This line takes cold R407C vapour from an evaporator down to a compressor that rocks on rubber mounts. Datum: the bottom of the evaporator's socket, x out of its mouth, z up, in mm.

- Both sockets are for 22 mm tube, 10 deep, and open toward +x. The compressor's bottoms at (99, -148, -505).
- A 50 mm sensing bulb is strapped on top, from x = 52 to 102, and needs straight pipe.
- After the bulb, a 6 mm pressure tube comes down from above at (148, -9).
- A switch fitting with a 22 mm long saddle and a 6.4 mm spigot sits on top at (165, -95), also on straight pipe.
- Keep clear of the compressor's dome, radius 143 about (18, -315), up to z = -395, and of a tank at x = 219, whose cover reaches in to x = 187 around z = -240.

Pressure is under 7 bar running; allow 28. All joints are torch brazed. 400 a year.

Copper suits the brazed joints, and a single bent tube needs none between its two sockets. With a 1 mm wall, 28 bar gives 2.8 × 20 / 2 = 28 MPa of hoop stress.

The pipe runs out 165 mm, turns across for 215 mm, drops and comes back into the compressor's socket. Since both sockets face the same way, it slides into them in one movement. All three bends have a 44 mm radius, two diameters, so one bending tool serves.

The first leg keeps 121 mm straight, which takes the socket and the bulb. The second also keeps about 120 mm straight, with the switch's saddle on it. The drop is about 510 mm between corners and stays outside the compressor's dome; this long leg flexes as the compressor rocks.

Two holes are drilled through the upper wall only: 6.1 mm in the first bend for the pressure tube, and 6.5 mm for the switch fitting.

The model, in OpenSCAD:

```openscad
// Suction pipe.

$fn = 96;
eps = 0.01;

SOCKET = 10;  // depth of the two brazed sockets
BRAZE_GAP = 0.1;
CASTOR_H = 105;
BASE_H = 45;
DECK = CASTOR_H + BASE_H;
COMPRESSOR = [-234, -100];
SUCTION_PORT = [180, 68, 300];  // radius, angle, height
EVAP_X = -256;
EVAP_Y = 251;
EVAP_Z = 715;
EVAP_NECK = 14;
EVAP_PORTS = [72, 480];
GAS_Y = EVAP_Y - EVAP_PORTS[0] / 2;
HIGH_PORT = EVAP_Z + EVAP_PORTS[1] / 2;
EVAP_MOUTH = EVAP_X + EVAP_NECK;
SUCTION_D = 22;
EQUALISER_D = 6;
PIPE_WALL = 1;
PIPE_BEND = 2;  // the bend's centre-line radius is in diameters
BRANCH_D = 6.5;
SUCTION_X = -87;
SUCTION_DROP_Y = 0;
SUCTION_BEND = PIPE_BEND * SUCTION_D;
LOW_SWITCH_Y = 120;
EQUALISER_ANGLE = 52;

function polar(radius, angle, z = 0, about = [0, 0]) =
    [about[0] + radius * cos(angle), about[1] + radius * sin(angle), z];

SUCTION_ELBOW = polar(SUCTION_PORT[0], SUCTION_PORT[1], SUCTION_PORT[2], COMPRESSOR) + [0, 0, DECK];
SUCTION_PIPE = [
    [EVAP_MOUTH - SOCKET, GAS_Y, HIGH_PORT],
    [SUCTION_X, GAS_Y, HIGH_PORT],
    [SUCTION_X, SUCTION_DROP_Y, HIGH_PORT],
    [-76, SUCTION_ELBOW[1], SUCTION_ELBOW[2]],
    SUCTION_ELBOW + [14, 0, 0]
];
SWITCH_FOOT = [SUCTION_X, LOW_SWITCH_Y, HIGH_PORT];
EQUALISER_FOOT = polar(SUCTION_BEND, EQUALISER_ANGLE, HIGH_PORT,
                       [SUCTION_X - SUCTION_BEND, GAS_Y - SUCTION_BEND]);
SUCTION_BRANCHES = [[EQUALISER_FOOT, EQUALISER_D + BRAZE_GAP], [SWITCH_FOOT, BRANCH_D]];

function unit(v) = v / norm(v);

// Direction of the route's leg i, and the angle it turns through at point i.
function leg(route, i) = unit(route[i + 1] - route[i]);
function turn(route, i) = acos(leg(route, i - 1) * leg(route, i));

// Length that the bend at point i takes from each of its legs.
function setback(route, i, bend) =
    i == 0 || i == len(route) - 1 ? 0 : bend * tan(turn(route, i) / 2);

// A round bar from a to b, lengthened by before and after.
module rod(d, a, b, before = 0, after = 0) {
    way = b - a;
    translate(a)
        rotate([0, acos(way[2] / norm(way)), atan2(way[1], way[0])])
            translate([0, 0, -before])
                cylinder(d = d, h = norm(way) + before + after);
}

// The bend at point i of the route.
module elbow(route, i, d, bend) {
    u = leg(route, i - 1);
    v = leg(route, i);
    x = -unit(v - u * (u * v));  // from the bend's centre to its start
    z = cross(x, u);
    c = route[i] - u * setback(route, i, bend) - x * bend;
    multmatrix([
        [x[0], u[0], z[0], c[0]],
        [x[1], u[1], z[1], c[1]],
        [x[2], u[2], z[2], c[2]],
        [0, 0, 0, 1]
    ])
        rotate_extrude(angle = turn(route, i))
            translate([bend, 0])
                circle(d = d);
}

// A solid bar along a route; over: what it projects at each free end.
module bent_rod(route, d, bend, over = 0) {
    last = len(route) - 2;
    for (i = [0 : last])
        rod(d,
            route[i] + leg(route, i) * setback(route, i, bend),
            route[i + 1] - leg(route, i) * setback(route, i + 1, bend),
            i == 0 ? over : eps,
            i == last ? over : eps);
    for (i = [1 : last])
        elbow(route, i, d, bend);
}

module pipe(route, d) {
    difference() {
        bent_rod(route, d, PIPE_BEND * d);
        bent_rod(route, d - 2 * PIPE_WALL, PIPE_BEND * d, eps);
    }
}

// A pipe with holes in its top for brazed branches; each is its place on the centre line and its diameter.
module branched(route, d, branches) {
    translate(-route[0])
        difference() {
            pipe(route, d);
            for (branch = branches)
                rod(branch[1], branch[0], branch[0] + [0, 0, d]);
        }
}

branched(SUCTION_PIPE, SUCTION_D, SUCTION_BRANCHES);
```
